Inside a robot's forearm a bundle of three leads has to turn from the forearm's side into the hollow wrist axle.

Datum: wrist axis, at the flat outer face of the forearm's cheek. x runs back along the bundle; heights are above the face. All in mm.

- Bundle: 8.4 across, thickest lead 4.5. It arrives at x = 172, at a height of 4.8.
- The cheek is open from x = 117 backward.
- Axle: hollow, 22 inside, on the wrist axis, ending 1.5 below the face.
- A rubber bush in the axle turns with it and grips the bundle, from 6 below the face inward.
- The axle's four screw heads turn with it, 13 to 19 from the axis, and stand 1.5 above the face. So does a fixed ring, 24 to 33 from the axis; its own screw heads are 4.5 high, but 14 or more off the bundle's line.
- Another fixed screw head, 3.3 high, lies at x = 32 to 42, 7 to 18 off the bundle's line, on the side of the M4 threads.
- The wrist turns 120° each way. The bundle twists along its length and must slide without chafing.
- M4 threads in the cheek at x = 84 and 106, 11 to one side of the bundle's line.
- A cover leaves 15 of height.
- 300 a year.

The bundle has to make nearly a right angle under a cover only 15 mm high, and twist while it does so. A smooth tube round the bend keeps it from kinking or rubbing on the axle's edge.

The bore is 9.5 mm, 0.55 mm clear of the bundle all round, with a 1 mm wall. The tube runs from x = 172 to the axle, and its last bend has a radius of 14.5 mm, 3.2 times the thickest lead. It turns through 82°, and its mouth ends inside the axle with ample room to the turning wall, 1 mm short of the bush. The tube passes 1 mm above the axle's screw heads. At its highest the tube reaches 14 mm above the cheek.

On sharp mouths the twisting bundle would chafe, so the inner edges of both are rounded by 0.5 mm.

A flat tab, 3 mm thick, joins the tube from below and takes two M4 screws on the solid part of the cheek. A tab that stops 3.75 mm short of the tube's centre line only grazes the tube: the seam between them is then 1.3 mm thick at the back and 0.2 mm at the front, and can tear when the guide is handled or the bundle pulls. The tab therefore runs under the tube to 1 mm past its centre line, with the bore kept clear, and the seam is about 6 mm wide at the back and 5 mm at the front.

A curved tube with a tab cannot be turned or milled in one piece, and 300 a year hardly justify a mould with a curved core. It is therefore printed from PA12 powder, which is tough and slides well.

The model, in build123d:

```python
"""Wrist cable guide. The wrist axis is the y axis, and the cheek's face lies at y = -51, with heights toward -y; the brief's x runs toward -x."""

import math
from collections import namedtuple
from build123d import *
from build123d.topology.shape_core import SkipClean

CENTRE = (0, 0)
LEAD_IN = 0.5
PITCH = {3: 0.5, 4: 0.7, 5: 0.8, 6: 1, 8: 1.25, 10: 1.5, 12: 1, 16: 2}
CLEARANCE = {3: 3.4, 4: 4.5, 5: 5.5, 6: 6.6, 10: 11}
DRILL_POINT = 140
WAYS = {"+X": Vector(1, 0, 0), "-X": Vector(-1, 0, 0), "+Y": Vector(0, 1, 0), "-Y": Vector(0, -1, 0), "+Z": Vector(0, 0, 1), "-Z": Vector(0, 0, -1)}


def sign(side):
    return 1 if side[0] == "+" else -1


def spot(side, level, at):
    """The point at that level along the side's axis; at gives the other two coordinates in the order x, y, z."""
    u, v = at
    return Vector(*{"X": (level, u, v), "Y": (u, level, v), "Z": (u, v, level)}[side[1]])


def seat(side, level, at=CENTRE):
    """A plane there that looks toward the side."""
    return Plane(spot(side, level, at), x_dir=(0, 1, 0) if side[1] == "X" else (1, 0, 0), z_dir=WAYS[side])


def polar(radius, angle, about=CENTRE):
    return (about[0] + radius * math.cos(math.radians(angle)), about[1] + radius * math.sin(math.radians(angle)))


def rod(side, start, end, d, at=CENTRE, d_end=None):
    """A cylinder or cone along the side's axis, d across at start."""
    plane, length = seat(("+" if end > start else "-") + side[1], start, at), abs(end - start)
    return Solid.make_cylinder(d / 2, length, plane) if d_end in (None, d) else Solid.make_cone(d / 2, d_end / 2, length, plane)


def polygon(side, level, points, radius=0):
    wire = Wire.make_polygon([spot(side, level, p) for p in points])
    return Face(wire).fillet_2d(radius, wire.vertices()).outer_wire() if radius else wire


def frame(side, level, box, radius=0, grow=0):
    """The rounded rectangle u0, u1, v0, v1."""
    u0, u1, v0, v1 = box
    return polygon(side, level, [(u0 - grow, v0 - grow), (u1 + grow, v0 - grow), (u1 + grow, v1 + grow), (u0 - grow, v1 + grow)], radius and radius + grow)


def prism(wire, side, length):
    return Solid.extrude(Face(wire), WAYS["+" + side[1]] * length)


def slab(side, start, end, box, radius=0, taper=0):
    """A rounded block from start to end, smaller by taper a side at the end."""
    if taper and radius:
        return Solid.make_loft([frame(side, start, box, radius), frame(side, end, box, radius, -taper)], ruled=True)
    if taper:
        u0, u1, v0, v1 = box
        low, high = ([spot(side, level, p) for p in ((u0 + t, v0 + t), (u1 - t, v0 + t), (u1 - t, v1 - t), (u0 + t, v1 - t))] for level, t in ((start, 0), (end, taper)))
        return Solid(Shell([Face(Wire.make_polygon(points)) for points in (low, high, *((low[k - 1], low[k], high[k], high[k - 1]) for k in range(4)))]))
    return prism(frame(side, start, box, radius), side, end - start)


def spun(profile, side="+Z", at=CENTRE, radius=0):
    """The profile (radius, level) turned about the side's axis; radius rounds its corners."""
    wire = Wire.make_polygon([spot(side, level, (at[0] + r, at[1])) for r, level in profile])
    face = Face(wire)
    if radius:
        face = face.fillet_2d(radius, [v for v in face.vertices() if any(r > 0 and (Vector(v) - spot(side, level, (at[0] + r, at[1]))).length < 1e-6 for r, level in profile)])
    return Solid.revolve(face, 360, Axis(spot(side, 0, at), WAYS["+" + side[1]]))


def whole(shape):
    """The one solid that a boolean leaves, without its crumbs."""
    solids = [s for part in (shape if isinstance(shape, list) else [shape]) for s in part.solids()]
    return max(solids, key=lambda s: s.volume) if len(solids) > 1 else solids[0]


def joined(first, *others):
    with SkipClean():
        return whole(first.fuse(*others))


Cut = namedtuple("Cut", "kind side top floor where size note", defaults=(None,))


def groove_ends(cut):
    radius, start, end, about = cut.where
    return [polar(radius, angle, about) for angle in (start, end)]


def groove_outline(cut):
    (radius, start, end, about), half = cut.where, cut.size / 2
    wall = lambda r, a, b: [polar(r, angle, about) for angle in (a, (a + b) / 2, b)]
    tip = lambda a, turn: [polar(half, a + turn + k, polar(radius, a, about)) for k in (0, 90, 180)]
    return Wire([Edge.make_three_point_arc(*(spot(cut.side, cut.floor, p) for p in arc))
        for arc in (wall(radius + half, start, end), tip(end, 0), wall(radius - half, end, start), tip(start, 180))])


def counterbores(side, top, floor, d, points):
    return Cut("counterbore", side, top, floor, points, d)


def drill_size(cut):
    """Diameter of the drill that opens a hole, and how far it goes past the hole's floor."""
    return {"tap": lambda: (cut.size - PITCH[cut.size], 2.5 * PITCH[cut.size]), "ream": lambda: (cut.size - 0.2, 1)}.get(cut.kind, lambda: (cut.size, 0))()


def drill_point(d):
    return d / 2 / math.tan(math.radians(DRILL_POINT / 2))


def removed(cut):
    """The solids that a cut takes away."""
    kind, side, top, floor, where, size, mouth = cut
    up = sign(side)
    if kind == "pocket":
        return [slab(side, top, floor, where, size)]
    if kind == "recess":
        return [Solid.extrude(where, WAYS["+" + side[1]] * (top - floor))]
    if kind == "groove":
        return [joined(prism(groove_outline(cut), side, top - floor), *(rod(side, top, floor, cut.note, p) for p in groove_ends(cut)))]
    if kind == "notch":
        a, b = (spot(side, floor, p) for p in where)
        along, across = (b - a).normalized() * size / 2, (b - a).normalized().cross(WAYS[side]) * size / 2
        ends = [Edge.make_three_point_arc(p + across, p + along * s, p - across) for p, s in ((a, -1), (b, 1))]
        return [prism(Wire([*ends, *(Edge.make_line(a + across * s, b + across * s) for s in (1, -1))]), side, top - floor)]
    if kind in ("bore", "back bore", "line bore", "lead-in"):
        r = size / 2
        wall = [(r, top)] if mouth is None else [(r, mouth - up * LEAD_IN), (r + LEAD_IN + 0.2, mouth + up * 0.2), (r + LEAD_IN + 0.2, top)]
        return [spun([(0, floor), (r, floor), *wall, (0, top)], side, where)]
    if kind in ("rim", "ring groove"):
        return [spun([(mouth / 2, floor), (size / 2, floor), (size / 2, top), (mouth / 2, top)], side, where)]
    if kind == "counterbore":
        return [rod(side, top, floor, size, p) for p in where]
    d, past = drill_size(cut)
    end = floor - up * past
    step = [(d / 2, floor), (size / 2, floor)] if past else []
    return [spun([(0, end - up * drill_point(d)), (d / 2, end), *step, (size / 2, top + up * 0.3), (0, top + up * 0.3)], side, p) for p in where]


def machine(cuts):
    """Takes the cuts off the part that is being built."""
    with SkipClean():
        for cut in cuts:
            add(removed(cut), mode=Mode.SUBTRACT, clean=False)


CLIPS = {"base": 16, "motor 2": 9, "shoulder": 14, "conduit": 19, "elbow": 11, "forearm": 11}  # bores
Guide = namedtuple("Guide", "bore outer corners radius sweep")  # radius of the last bend, and the degrees of it that the guide covers
GUIDES = {3: Guide(16, CLIPS["conduit"], [(-297, 5), (-217, -55), (-153, -80), (-83, -92.8), (0, -92.8)], 31, 85),
    5: Guide(9.5, 11.5, [(-172, -55.8), (-40, -59.3), (0, -59.3)], 14.5, 82)}
EASY_BEND = 60
GUIDE_TABS, GUIDE_TAB = [(-106, -11), (-84, -11)], 3
GUIDE_PAST, GUIDE_ROUND = 1, 0.5  # how far the tab runs past the tube's centre line; radius inside the mouths, where the bundle twists


def guide_bend(g, angle, out=0.0):
    """The point so many degrees round the last bend."""
    return polar(g.radius + out, angle - 90, (-g.radius, g.corners[-1][1] + g.radius))


def guide_tube(g):
    with BuildPart() as part:
        with BuildLine() as line:
            run = FilletPolyline(*g.corners[:-1], guide_bend(g, 0), radius=EASY_BEND)
            TangentArc(guide_bend(g, 0), guide_bend(g, g.sweep), tangent=(1, 0))
        with BuildSketch(Plane(run @ 0, z_dir=run % 0)):
            Circle(g.outer / 2)
            Circle(g.bore / 2, mode=Mode.SUBTRACT)
        sweep(path=line.wire())
    return part.part


SIDE_SEAT = 51

g, (x0, z), (x1, _) = GUIDES[5], *GUIDE_TABS
with BuildPart() as part:
    add([guide_tube(g), slab("+Y", -SIDE_SEAT, -SIDE_SEAT - GUIDE_TAB, (x0 - 6, x1 + 6, z - 6, GUIDE_PAST), 2)])
    add(guide_tube(g._replace(outer=g.bore, bore=g.bore / 2)), mode=Mode.SUBTRACT)  # clears the tab out of the bore
    flats = part.faces().filter_by(GeomType.PLANE).sort_by(Axis.X)  # the mouths are the first and the last
    fillet([e for mouth in (flats[0], flats[-1]) for e in mouth.inner_wires()[0].edges()], GUIDE_ROUND)
    machine([counterbores("-Y", -SIDE_SEAT - GUIDE_TAB - 1, 1 - SIDE_SEAT, CLEARANCE[4], GUIDE_TABS)])

result = part.part
```
